A push-button box hangs beside an upright handle post on a lifter, within the fitter's reach. The part wanted joins the two.

- Post: aluminium tube, 25 mm across. Datum: its axis.
- A separate cap closes round the far side of the post. Two M4 screws pass through it, 21 mm either side of the axis, and pull towards this part.
- The box hangs by one M6 screw from above, about 86 mm from the post, with at least 20 mm of adjustment towards it.
- It must be possible to set the box at any angle round the post.
- The box weighs about 0.7 kg. Buttons are pressed with up to 50 N, as much as 81 mm below this part.
- Outdoor use; 40 a year.

Everything here lies in one plane, so a flat plate can be both collar and arm. It is laser-cut from 8 mm S235 and zinc-plated.

One end is half a collar with a 25.1 mm bore. It stops 1 mm short of the post's middle, so the screws close on the tube before the halves can meet. Two ears, 8 mm thick, take M4 threads drilled edgewise through the plate; 8 mm of thickness leaves 2 mm of steel on either side of them. With 1 kN in each screw, friction holds about 7.5 N m, while 50 N at 86 mm asks for 4.3 N m.

The arm is 22 mm wide. A slot 6.6 mm wide lets the box's screw sit anywhere from 61 to 87 mm out. Beside the slot, a button pressed at 81 mm and the box's weight bend the plate to about 28 MPa.

CAD program (FreeCAD, mm):

```python
"""Box link."""

import math
import FreeCAD as App
import Part
from FreeCAD import Vector

CLEAR = {3: 3.4, 4: 4.5, 5: 5.5, 6: 6.6, 8: 9}
CHANNEL_X = 158
CLAMP_BORE = 25.1
FOOT_H = 32
CAGE_X = CHANNEL_X + FOOT_H
CAGE_Y = 655
BOX_X = 121
BOX_Y = 603
LINK_T = 8
LINK_W = 22
LINK_RING = 37
LINK_EAR = 26
LINK_EAR_T = 8
LINK_SCREW = 21
LINK_SLOT = 26
LINK_GAP = 1
LINK_L = math.hypot(CAGE_X - BOX_X, CAGE_Y - BOX_Y)
SIDES = (-1, 1)


def line(a, b):
    return Part.makeLine(Vector(*a), Vector(*b))


def arc(a, b, c):
    return Part.Arc(Vector(*a), Vector(*b), Vector(*c)).toShape()


def link_half():
    """Half of the collar on the post, on the +X side of its split."""
    bore = CLAMP_BORE / 2
    ring = LINK_RING / 2
    w = LINK_W / 2
    ear_x = LINK_GAP + LINK_EAR_T
    bore_y = math.sqrt(bore**2 - LINK_GAP**2)
    ear_y = math.sqrt(ring**2 - ear_x**2)  # where the ear meets the ring
    arm_x = math.sqrt(ring**2 - w**2)  # where the arm meets the ring
    mid = ring * math.sqrt(0.5)
    return Part.Face(Part.Wire([
        line((LINK_GAP, -bore_y), (LINK_GAP, -LINK_EAR)),
        line((LINK_GAP, -LINK_EAR), (ear_x, -LINK_EAR)),
        line((ear_x, -LINK_EAR), (ear_x, -ear_y)),
        arc((ear_x, -ear_y), (mid, -mid), (arm_x, -w)),
        line((arm_x, -w), (LINK_L, -w)),
        arc((LINK_L, -w), (LINK_L + w, 0), (LINK_L, w)),
        line((LINK_L, w), (arm_x, w)),
        arc((arm_x, w), (mid, mid), (ear_x, ear_y)),
        line((ear_x, ear_y), (ear_x, LINK_EAR)),
        line((ear_x, LINK_EAR), (LINK_GAP, LINK_EAR)),
        line((LINK_GAP, LINK_EAR), (LINK_GAP, bore_y)),
        arc((LINK_GAP, bore_y), (bore, 0), (LINK_GAP, -bore_y)),
    ]))


def slot():
    """Screw slot at the end of the arm."""
    r = CLEAR[6] / 2
    x1 = LINK_L + 1
    x0 = x1 - LINK_SLOT
    return Part.Face(Part.Wire([
        line((x0, -r), (x1, -r)),
        arc((x1, -r), (x1 + r, 0), (x1, r)),
        line((x1, r), (x0, r)),
        arc((x0, r), (x0 - r, 0), (x0, -r)),
    ]))


hole = 4

link = link_half().extrude(Vector(0, 0, LINK_T))
link = link.cut(slot().extrude(Vector(0, 0, LINK_T)))
for side in SIDES:
    start = Vector(LINK_GAP - 1.5 * LINK_EAR_T, side * LINK_SCREW, LINK_T / 2)
    link = link.cut(Part.makeCylinder(hole / 2, 3 * LINK_EAR_T, start, Vector(1, 0, 0)))

result = link
Part.show(result)
```
